This part covers the encoder at the rear of a small robot drive, supports the tail of a slow central tube and holds the motor's plug socket. The encoder is a round board of 57 mm, with a 34.5 mm ring that turns between it and this part. Take the drive's axis as centre and the socket's direction as 0°. Three M2.5 standoffs lie on a 50 mm circle at 60°, 180° and 300°. The tube's clip-in bush needs a 13 mm hole in 1.5 mm sheet. The socket snaps into a 7.2 mm square window in the same thickness, centred 23 mm out. A signal plug stands 22.5 mm out at 120° and is pulled by finger and thumb. Cables pass at 240°, beyond 18 mm from the axis and over a width of 22 mm. The finished drive is pushed into its housing through a 58 mm bore. Loads are a hand's push on the plug and the light tube. Make 500 a year, for a dry, sealed space.

Everything lies in one plane and both snap-in parts want 1.5 mm sheet, so the plate is a single laser-cut blank of 1.52 mm 5052 aluminium with no bends. One cut also places the bush hole and the standoff holes together, which keeps the tube central but for the play in the standoff holes.

The disc is 57 mm across, like the encoder's board. The two cut-outs below leave part of the board bare, but both stop outside the turning ring's radius of 17.25 mm, so the ring is covered all round. Beside the socket it reaches out to a radius of 28.7 mm, which leaves about 2 mm of metal outside the window. At 120° the disc is cut off straight, 17.5 mm from the axis. That is 5 mm inside the plug's centre, so finger and thumb can get round it. The bay at 240° is 22 mm wide with 3 mm corner radii, so the cables don't wedge in an inner corner. These radii don't dull the cut edge, so the bay is deburred on both faces and its edges are broken by about 0.2 mm. Left sharp, the bay's two corners at the disc's rim would be points of about 67° that could chafe a cable, so both are rounded to 1 mm. The standoff holes are 2.9 mm, which lets the plate shift 0.2 mm each way on the M2.5 threads. So put its screws in loosely, let the bush centre the plate on the tube, and only then tighten them. The tube can't be turned by hand to try this, since the drive's brake holds it through the gear.

The part in CadQuery (millimetres):

```python
"""End plate 14. It guards the encoder, and holds the tube's tail bush and the motor's socket."""

import cadquery as cq

THIN_PLATE = 1.52
CLEAR = {2.5: 2.9, 3: 3.4, 4: 4.5}
TUBE_STEP = 0.5
TAIL_BUSH = 1
POST_ANGLE = 60
PLUG_ANGLE = 120
BAY_ANGLE = 240
SOCKET = 7.2
BAY = (22, 18)
BAY_ROUND = 1  # on the bay's two corners at the rim, which could chafe a cable; its edges are also deburred and broken by about 0.2 on both faces after cutting, which isn't drawn
PLUG_FLAT = 5  # the end plate is cut away from so far inside the signal plug, for finger and thumb

board_d = 57
posts = 50  # bolt circle
plugs = 22.5  # radius of its two plugs

carrier = 58
tube = 12  # the cable tube's seats, in the output flange and under the code ring
tail_seat = tube / 2 - TUBE_STEP
socket = carrier / 2 - 6

Z_AXIS = ((0, 0, 0), (0, 0, 1))

socket_rim = (
    cq.Workplane("XY")
    .circle(carrier / 2 - 0.3)
    .extrude(THIN_PLATE)
    .intersect(cq.Workplane("XY").box(carrier, SOCKET + 8, THIN_PLATE, centered=(False, True, False)))
)
plug_cut = (
    cq.Workplane("XY")
    .box(board_d, board_d, THIN_PLATE, centered=(False, True, False))
    .translate((plugs - PLUG_FLAT, 0, 0))
    .rotate(*Z_AXIS, PLUG_ANGLE)
)
bay = (
    cq.Workplane("XY")
    .box(20, BAY[0], THIN_PLATE, centered=(False, True, False))
    .edges("|Z")
    .fillet(3)
    .translate((BAY[1], 0, 0))
    .rotate(*Z_AXIS, BAY_ANGLE)
)

plate = (
    cq.Workplane("XY")
    .circle(board_d / 2)
    .extrude(THIN_PLATE)
    .union(socket_rim)
    .pushPoints([(0, 0)])
    .circle(tail_seat + TAIL_BUSH)
    .cutThruAll()
    .polarArray(posts / 2, POST_ANGLE, 360, 3)
    .circle(CLEAR[2.5] / 2)
    .cutThruAll()
    .cut(plug_cut)
    .cut(bay)
    .pushPoints([(socket, 0)])
    .rect(SOCKET, SOCKET)
    .cutThruAll()
)

# the bay's corners at the rim lie farthest out along its direction
bay_direction = cq.Vector(1, 0, 0).transform(cq.Plane.XY().rotated((0, 0, BAY_ANGLE)).rG) if False else cq.Edge.makeLine(
    cq.Vector(0, 0, 0), cq.Vector(1, 0, 0)
).rotate(cq.Vector(0, 0, 0), cq.Vector(0, 0, 1), BAY_ANGLE).endPoint()
corners = sorted(plate.edges("|Z").vals(), key=lambda e: e.Center().dot(bay_direction))[-2:]
plate = plate.newObject(corners).fillet(BAY_ROUND)

result = plate
```
